Five thin copper louvers, 0.2 kg together, shade the middle 204 mm of a cryopump's inlet, and this part carries them and leads their heat to the shield around them. Measured from the pump axis, the louvers' flat undersides are a disc of 14.6 mm radius and rings whose outer radii are 32.6, 50.6, 68.6 and 86.6 mm; the four M4 fixing points lie at 132 mm, 90 degrees apart, inside a shield of 138.8 mm inner radius that stays below 90 K, with 13 mm of room towards the gate valve. Up to 15 W of room radiation falls on the louvers, which must stay below 120 K to freeze water, while the ring outside them admits air at 11.6 l/s per cm² and should stay open; the pump is built 400 times a year.

Two needs pull against each other here: copper to carry heat outward, and an open ring for air. Four arms in a cross, 12 mm wide and 3 mm thick, touch all five louvers and reach all four fixing points.

Each arm takes at most 15 / 4 = 3.75 W. From the last louver's seat to the screw that costs about 3.75 W × 45 mm / (36 mm² × 0.4 W/mm K) = 12 K, which a shield below 90 K can afford. In the open ring the arms cover 4 × 12 × 37 mm = 18 cm² of 280, or 6%. Wider arms would run colder but take more air speed.

The outline is flat, so it is cut from OFHC copper sheet with no forming tool, then nickel plated. The louvers are soldered on. The arms end 0.5 mm short of the shield, so the cross drops in freely, and 4.5 mm holes leave play for the M4 screws.

The part in OpenSCAD (millimetres):

```openscad
// Louver cross.

$fn = 96;

CLEAR_4 = 4.5;
SHIELD_D = 280;
SHIELD_T = 1.2;
SHIELD_IN = SHIELD_D / 2 - SHIELD_T;
CROSS_T = 3;
CROSS_W = 12;
CROSS_PCD = 264;
CROSS_R = 3;  // fillet on every corner of the outline
eps = 0.01;

module circle_of(pcd, n, start = 0) {
    for (k = [0 : n - 1])
        rotate([0, 0, start + 360 * k / n])
            translate([pcd / 2, 0, 0])
                children();
}

module outline() {
    // Rounds the outer and the inner corners alike
    offset(r = -CROSS_R)
        offset(r = 2 * CROSS_R)
            offset(delta = -CROSS_R)
                for (turn = [0, 90])
                    rotate(turn)
                        square([2 * SHIELD_IN - 1, CROSS_W], center = true);
}

difference() {
    linear_extrude(height = CROSS_T)
        outline();
    circle_of(CROSS_PCD, 4)
        translate([0, 0, -eps])
            cylinder(d = CLEAR_4, h = CROSS_T + 2 * eps);
}
```
